The rear half of a robot's left shoulder cap links the shoulder's spindle to the upper arm. Datum: the arm's roll axis, along y, at the arm's middle plane; x outward, y back, z up.

- Front half: meets it at y 0, with M2 threads at (x −16, z 24) and (−3.5, 29).
- Spindle's tang: 24.8 mm round, axis along x at z 16, flats at y ±7, x −19.7 to −8, cut back to 20.7 mm from the roll axis. The first screw passes through it.
- Roll servo's horn: face at y 14.5, 16 across, M2 on a 12 circle, 6 mm recess.
- The arm's top turns inside, 17.5 mm in radius, from hanging to level outward.
- A 2.2 mm lead loops between tang and arm at y 0.
- The trunk begins at x −23. Out of it stands the spindle's bearing housing, which does not turn: 37 mm round on the tang's axis, to x −19.9.

The roll servo stalls at 0.92 N m. A snatched arm can turn it back with 1.9 N m, or pull here with up to 65 N. 40 a year.

Two things are gripped here: a metal tang and a servo horn. Splitting the cap at y 0 lets both halves close over the tang's flats, and two long M2 screws clamp them. This half has a 7 mm deep pocket for the tang, with 0.1 mm of play round it.

An ear of 12.5 mm radius comes down behind the arm onto the horn. A 5.7 mm pilot enters the horn's recess, and four M2 screws hold it, with 2 mm of nylon under their heads. At stall each screw passes 0.92 / (4 × 0.006) = 38 N, and in a snatch 1.9 / (4 × 0.006) = 79 N.

The arm turns in a hollow of 18.5 mm radius, 1 mm clear. Above it, half of an 8 mm wide chamber gives the lead's loop room. It is open to the arm, and the loop hangs into a 4 mm wide slot in the arm's top.

PA12 powder printing gives these hollows without a tool. It is built so that the ear lies in the layers, and painted outside.

CAD program (CadQuery, mm):

```python
"""Left cap back."""

import math
import cadquery as cq

ARM_X, ROLL_DROP = 84.5, 16  # shoulder roll axis: out from the middle, and under the pitch axis
FIT = 0.25
LEAD_IN = 0.4
CAP = [(-22, -6, 38, 22, 2.1), (-15, -14, 37.5, 22.5, 2.3), (-8, -19, 35.5, 22.5, 2.6), (0, -21, 32, 22, 2.8), (7, -19, 27.5, 20.5, 2.9), (12, -13, 23.5, 18.5, 3),
    (16, -2, 19, 15, 2.6)]
M2_CLEAR = 2.4
M2_HEAD = 4.6
SMALL = dict(deep=23, rise=3, circle=12)
HORN_SEAT, HORN_PILOT = 2, 6  # plastic under a horn screw; the recess in a horn's middle
PITCH_X = 50.5
FORK_GAP = SMALL["deep"] / 2 + SMALL["rise"]  # from an arm's middle to the inside of an ear
SPINDLE_D = 24.8
HOUSING_ROOM = 38.5
CAP_EAR = 12.5
TANG = 14
TANG_START = 14.3
TANG_END = 26
TANG_FIT = 0.1
TANG_ROOM = 20.7
TANG_SCREWS = [(68.5, 8), (81, 13)]  # x, and height over the pitch axis: one through the tang, one through the cap's crown
LEAD_CHAMBER = (8, [(-20, 10), (-20, 22), (-13, 22), (-13, 26), (0, 26), (6, 22), (6, 10)])


def section(x, low, high, depth, n):
    """The outline across X at x: low to high along Z, and depth deep toward the back. n: 2 an ellipse, 3 full, 6 nearly square."""
    mid, half = (low + high) / 2, (high - low) / 2
    turns = [k * math.pi / 400 for k in range(401)]
    rise = [abs(math.sin(t)) ** (2 / n) if 0 < k < 400 else 0 for k, t in enumerate(turns)]
    fine = [cq.Vector(x, depth * r, mid + half * math.copysign(abs(math.cos(t)) ** (2 / n), math.cos(t))) for t, r in zip(turns, rise)]
    run = [0]
    for a, b in zip(fine, fine[1:]):
        run.append(run[-1] + (b - a).Length)
    points, i = [fine[0]], 0
    for k in range(1, 12):
        s = run[-1] * k / 12
        while run[i + 1] <= s:
            i += 1
        points.append(fine[i] + (fine[i + 1] - fine[i]) * ((s - run[i]) / (run[i + 1] - run[i])))
    points.append(fine[-1])
    ways = [cq.Vector(0, way * run[-1] / 12, 0) for way in (1, -1)]
    curve = cq.Edge.makeSpline(points, tangents=ways, parameters=list(range(13)), scale=False)
    return cq.Wire.assembleEdges([curve, cq.Edge.makeLine(points[-1], points[0])])


def even(rows, count=20):
    """Rows at even steps, on curves that pass through the given ones and never overshoot them: a loft through uneven sections bulges."""
    steps = [math.hypot(b[0] - a[0], max(abs(v - u) for u, v in zip(a[1:4], b[1:4]))) for a, b in zip(rows, rows[1:])]
    rates = [[(v - u) / h for u, v in zip(a, b)] for a, b, h in zip(rows, rows[1:], steps)]
    slopes = [rates[0], *([2 * p * q / (p + q) if p * q > 0 else 0 for p, q in zip(a, b)] for a, b in zip(rates, rates[1:])), rates[-1]]
    out = []
    for i in range(count):
        s, k = i * sum(steps) / (count - 1), 0
        while k < len(steps) - 1 and s > steps[k]:
            s, k = s - steps[k], k + 1
        t, h = s / steps[k], steps[k]
        out.append([(1 + 2 * t) * (1 - t) ** 2 * a + t * (1 - t) ** 2 * h * p + t * t * (3 - 2 * t) * b + t * t * (t - 1) * h * q
            for a, b, p, q in zip(rows[k], rows[k + 1], slopes[k], slopes[k + 1])])
    return out


CONNECTOR_HORN = cq.Workplane("YZ", origin=(PITCH_X - ARM_X, 0, ROLL_DROP))
CAP_SCREWS = [(x - ARM_X, ROLL_DROP + z) for x, z in TANG_SCREWS]
ROLL_ROOM = 17.5 + 1
CAP_OUTLINE = [(-23, -4), (-5, -11.4), (CAP_EAR, 0), (CAP_EAR, 13), (20, 17), (20, 45), (-23, 45)]

outline = (
    cq.Workplane("XZ").polyline(CAP_OUTLINE).close().extrude(30, both=True)
    .union(cq.Workplane("XZ").circle(CAP_EAR).extrude(30, both=True))
)

# takes the tang on its flats, over its back and under its nose
pocket = (
    CONNECTOR_HORN.circle(SPINDLE_D / 2 + TANG_FIT).extrude(TANG_END + FIT)
    .intersect(cq.Workplane("XY").box(80, TANG, 80))
    .cut(cq.Workplane("XZ").circle(TANG_ROOM - TANG_FIT).extrude(TANG, both=True))
)

# the chamber for the lead's loop, which the roll draws out
room = TANG_ROOM + TANG_FIT
chamber = (
    cq.Workplane("XZ")
    .lineTo(0, room)
    .threePointArc((-room * math.sqrt(0.5), room * math.sqrt(0.5)), (-room, 0))
    .close()
    .extrude(LEAD_CHAMBER[0] / 2, both=True)
    .union(cq.Workplane("XZ").polyline(LEAD_CHAMBER[1]).close().extrude(LEAD_CHAMBER[0] / 2, both=True))
)

cap = (
    cq.Workplane(obj=cq.Solid.makeLoft([section(*r) for r in even(CAP)]))
    .intersect(outline)
    .cut(cq.Workplane("XZ").circle(ROLL_ROOM).extrude(FORK_GAP, both=True))
    .cut(cq.Workplane("XY").box(40, 2 * FORK_GAP, ROLL_ROOM + 0.5, centered=(False, True, False)))
    .cut(cq.Workplane("XY", origin=(0, 0, -30)).box(80, 2 * FORK_GAP, 30, centered=(True, True, False)))
    .cut(CONNECTOR_HORN.circle(HOUSING_ROOM / 2).extrude(TANG_START + 0.5))
    .cut(pocket)
    .cut(chamber)
)

# What sits on a servo's horn: a pilot and four M2 holes.
pilot = (
    cq.Workplane("XZ", origin=(0, FORK_GAP + 0.5, 0))
    .circle((HORN_PILOT - 0.3) / 2)
    .extrude(0.5 + 1.2)
    .faces("<Y")
    .chamfer(LEAD_IN)
)
horn_screws = cq.Workplane("XZ", origin=(0, FORK_GAP + HORN_SEAT, 0)).polarArray(SMALL["circle"] / 2, 45, 360, 4)
cap = (
    cap.union(pilot)
    .cut(horn_screws.circle(M2_CLEAR / 2).extrude(HORN_SEAT + 1))
    .cut(horn_screws.circle(M2_HEAD / 2).extrude(-25))
)

cap_screws = cq.Workplane("XZ", origin=(0, TANG / 2 + HORN_SEAT, 0)).pushPoints(CAP_SCREWS)
cap = (
    cap.cut(cap_screws.circle(M2_CLEAR / 2).extrude(TANG))
    .cut(cap_screws.circle(M2_HEAD / 2).extrude(-60))
)

result = cap
```
